A boiler has two bolted water joints, flow and return, each between a machined aluminium pad and a brass elbow. This piece seals one of them; 40,000 are needed a year.

- Pad: 60 mm round, with a 24 mm bore in its centre.
- Elbow flange: oval, 60 x 36 mm, bore 23 mm.
- Two M5 screws, 23 mm either side of the bore's centre.
- Heating water at up to 95 °C and 3 bar.
- The faces should close to a gap of 1.6 mm. As cut, nothing may stand out past the flange or into the bore.

The oval flange sets the shape: a ring round the bore with two ears for the screws. The ring runs from 24 to 35 mm across, so as cut it stays out of the waterway and half a millimetre inside the flange's edge. Its 5.5 mm of width is all that the screws have to press, apart from the ears.

If water creeps under the whole ring, 3 bar on 35 mm pushes with 290 N, or 145 N a screw, which is little for M5.

The ears are 12 mm wide with 5.5 mm holes and end 29 mm from the centre, inside the pad. They also hold the ring in place while the elbow is offered up.

EPDM suits hot heating water. It is 2 mm sheet, squeezed by a fifth in the gap, and cut on a steel-rule die.

CAD program (OpenSCAD, mm):

```openscad
// Water gasket.

$fn = 96;

GASKET = 2;
PORT_BORE = 24;
PAD_SCREWS = 23;
ELBOW_R = 17;

// Gaskets are narrow rings with ears, so that their screws can squeeze them.
module washer(outer, bore, t, screws, d = 5.5, ear = 6) {
    linear_extrude(height = t)
        difference() {
            union() {
                circle(r = outer);
                hull()
                    for (y = [screws, -screws])
                        translate([0, y]) circle(r = ear);
            }
            circle(r = bore);
            for (y = [screws, -screws])
                translate([0, y]) circle(d = d);
        }
}

washer(ELBOW_R + 0.5, PORT_BORE / 2, GASKET, PAD_SCREWS);
```
